This is the right front light of a cleaning robot: a bar about 230 mm long on the outside of a curved plastic tank. Measure along the light from its middle, forward positive.

The tank has two blind sockets, 15 mm wide and 23 mm deep, at -100 and +55. Both run straight across the machine, seen from above about 24° off square to the surface at the light's middle. Rubber sleeves in them, from 8 to 20 mm deep, have a 9.6 mm bore. The lamp is a flexible LED strip in a silicone sleeve, 170 × 7.2 × 2 mm, and its two thin leads come out of a 12 mm duct at -70, whose mouth is filled with silicone round them. The tank can't be drilled here, as it holds dirty water. The light gets wet wipes and light knocks, and must pull off for a change of strip. 300 a year.

No screw may enter the tank, so the lens holds itself by two 10 mm pegs in the rubber sleeves, which grip by 0.4 mm. The pegs are parallel to the sockets, not square to the lens, so it pushes straight in from the side. They reach 19 mm deep, so 11 mm of each sleeve grips.

The lens is 230 × 24 mm, follows the tank's curve and stands 5 mm proud. A channel 7 mm high and 180 mm long holds the LED strip behind 1.5 mm of opal resin. In the back a 90 mm slot opens into the channel: the strip is threaded in there, and lips hold its ends. A 6.6 mm hole passes the leads over the duct, whose mouth the lens covers. Silicone right up to that mouth would hold the leads with no slack, but the pegs must come out 19 mm, so a pull would tear the leads. I therefore ask the tank's designer to start the silicone 30 mm down the duct, with 40 mm of spare lead folded in above it: the pegs are then out with 21 mm of lead to spare. The strip comes out by the slot but its leads go through the hole, so for a change they are cut in that spare length, and the new strip's leads are soldered on there under glue-lined shrink sleeve.

That hidden channel, the curved back and the slanted pegs would need a costly mould with slides. At 300 a year I print the part in opal resin.

The part in CadQuery (millimetres):

```python
"""Right brow lens, where it sits on the machine: +x is forward, +y left, and the origin lies on the floor under the middle of the axle."""

import math
import cadquery as cq

Y = cq.Vector(0, 1, 0)
Z = cq.Vector(0, 0, 1)
BODY = ((230, 327, -339, 295, 0, 2.35, 2.6, 0), (400, 327, -339, 295, 0, 2.35, 2.6, 0), (505, 319, -339, 295, 0, 2.35, 2.6, 0),
        (600, 297, -339, 289, 20, 2.4, 2.7, 0.04), (705, 268, -339, 274, 45, 2.45, 3.1, 0.2), (775, 300, -339, 256, 70, 2.4, 3.6, 0.38),
        (835, 336, -339, 252, 80, 2.3, 4, 0.48), (885, 314, -339, 248, 70, 2.3, 4, 0.48), (1000, 265, -339, 240, 50, 2.3, 4, 0.46))
BROW_AT, BROW_TURN, BROW, BROW_TILT = (205, 850), 66, (230, 24, 5), 8  # front lights: x and z, bearing, length, height and depth
BROW_PEGS = (-100, 55)
PEG_D = 10
PEG_DEEP = 20
BROW_LEAD = -70


def oblong(length, width, radius):
    return cq.Sketch().rect(length, width).vertices().fillet(radius)


def prism(plane, sketch, low, high):
    return cq.Workplane(plane).workplane(offset=low).placeSketch(sketch).extrude(high - low)


def rod(plane, d, low, high):
    return cq.Workplane(plane).workplane(offset=low).circle(d / 2).extrude(high - low)


def row_at(rows, z):
    """The row at any height, on curves that pass through the given rows and never overshoot them."""
    k = min(max(sum(r[0] <= z for r in rows) - 1, 0), len(rows) - 2)
    rate = lambda i: [(q - p) / (rows[i + 1][0] - rows[i][0]) for p, q in zip(rows[i], rows[i + 1])]
    slope = lambda i: rate(min(i, len(rows) - 2)) if i in (0, len(rows) - 1) else [2 * p * q / (p + q) if p * q > 0 else 0 for p, q in zip(rate(i - 1), rate(i))]
    h = rows[k + 1][0] - rows[k][0]
    t = (z - rows[k][0]) / h
    return [(1 + 2 * t) * (1 - t) ** 2 * a + t * (1 - t) ** 2 * h * p + t * t * (3 - 2 * t) * b + t * t * (t - 1) * h * q for a, b, p, q in zip(rows[k], rows[k + 1], slope(k), slope(k + 1))]


def skin_point(rows, bearing, z, out=0):
    if out:
        along = skin_point(rows, bearing + 1, z) - skin_point(rows, bearing - 1, z)
        up = skin_point(rows, bearing, z + 3) - skin_point(rows, bearing, z - 3)
        return skin_point(rows, bearing, z) + along.cross(up).normalized() * out
    _, front, rear, half, widest, n_front, n_rear, narrowing = row_at(rows, z)
    c, s = math.cos(math.radians(bearing)), math.sin(math.radians(bearing))
    n = n_front if c > 0 else n_rear
    r = (abs(c) ** n + abs(s) ** n) ** (-1 / n)
    back = max(-c * r, 0)
    return cq.Vector(widest + c * r * (front - widest if c > 0 else widest - rear), s * r * half * (1 - narrowing * back ** 2 / (back + 0.15)), z)


def skin(rows, out=0):
    """The solid lofted through the rows, grown by out all round."""
    low, high = rows[0][0], rows[-1][0]
    count, rings = round((high - low) / 25), []
    for k in range(count + 1):
        z = low + (high - low) * k / count
        points = [skin_point(rows, 180 + 7.5 * i, z, out) for i in range(48)]
        points = [cq.Vector(p.x, p.y, z) for p in points] if k in (0, count) else points
        rings.append(cq.Wire.assembleEdges([cq.Edge.makeSpline(points, periodic=True, parameters=list(range(49)))]))
    return cq.Solid.makeLoft(rings)


BODY_SKIN = skin(BODY)


def seat(inside, way):
    """The plane that touches the body's skin where a line from inside leaves it; its z points outward and its x is level."""
    line = cq.Edge.makeLine(inside, inside + way * 1000).intersect(BODY_SKIN)
    point = max((v.Center() for v in line.Vertices()), key=lambda p: p.dot(way))
    normal = cq.Workplane(obj=BODY_SKIN).faces("%BSPLINE").val().normalAt(point)
    normal = normal * math.copysign(1, normal.dot(way))
    return cq.Plane(point, Z.cross(normal), normal)


def brow_plane(side):
    """Faces the front light on that side; x runs along it, to the front."""
    normal = cq.Vector(math.cos(math.radians(BROW_TURN)), side * math.sin(math.radians(BROW_TURN)), 0)
    along = normal.cross(Z) * (side * math.cos(math.radians(BROW_TILT))) - Z * math.sin(math.radians(BROW_TILT))
    x, z = BROW_AT
    return cq.Plane(seat(cq.Vector(x, 0, z), Y * side).origin, along, normal)


def brow_seat(side, u):
    plane = brow_plane(side)
    return seat(plane.toWorldCoords((u, 0, -100)), plane.zDir)


def brow_pegs(side):
    """They point the way that the tank's mould opens."""
    return [cq.Plane(brow_seat(side, u).origin, cq.Vector(1, 0, 0), Y * side) for u in BROW_PEGS]


def skin_patch(rows, low, high, within):
    return within.intersect(skin(rows, high)).cut(skin(rows, low))


def make_right_brow_lens():
    """Two pegs hold it in rubber sleeves in the tank. It covers the mouth of the duct, where 40 of spare lead must lie folded over silicone that starts 30 down."""
    plane, (length, height, depth) = brow_plane(-1), BROW
    piece = skin_patch(BODY, 0.15, depth, prism(plane, oblong(length, height, 9), -90, 30))
    for peg in brow_pegs(-1):
        piece = piece.union(rod(peg, PEG_D, 1 - PEG_DEEP, 10).intersect(skin(BODY, 1.5)))
    return (
        piece
        .cut(skin_patch(BODY, 1, depth - 1.5, prism(plane, oblong(180, 7, 3), -90, 30)))
        .cut(skin_patch(BODY, -1, 1.5, prism(plane, oblong(90, 6.6, 3), -90, 30)))
        .cut(rod(brow_seat(-1, BROW_LEAD), 6.6, -1, 2))
    )


result = make_right_brow_lens()
```
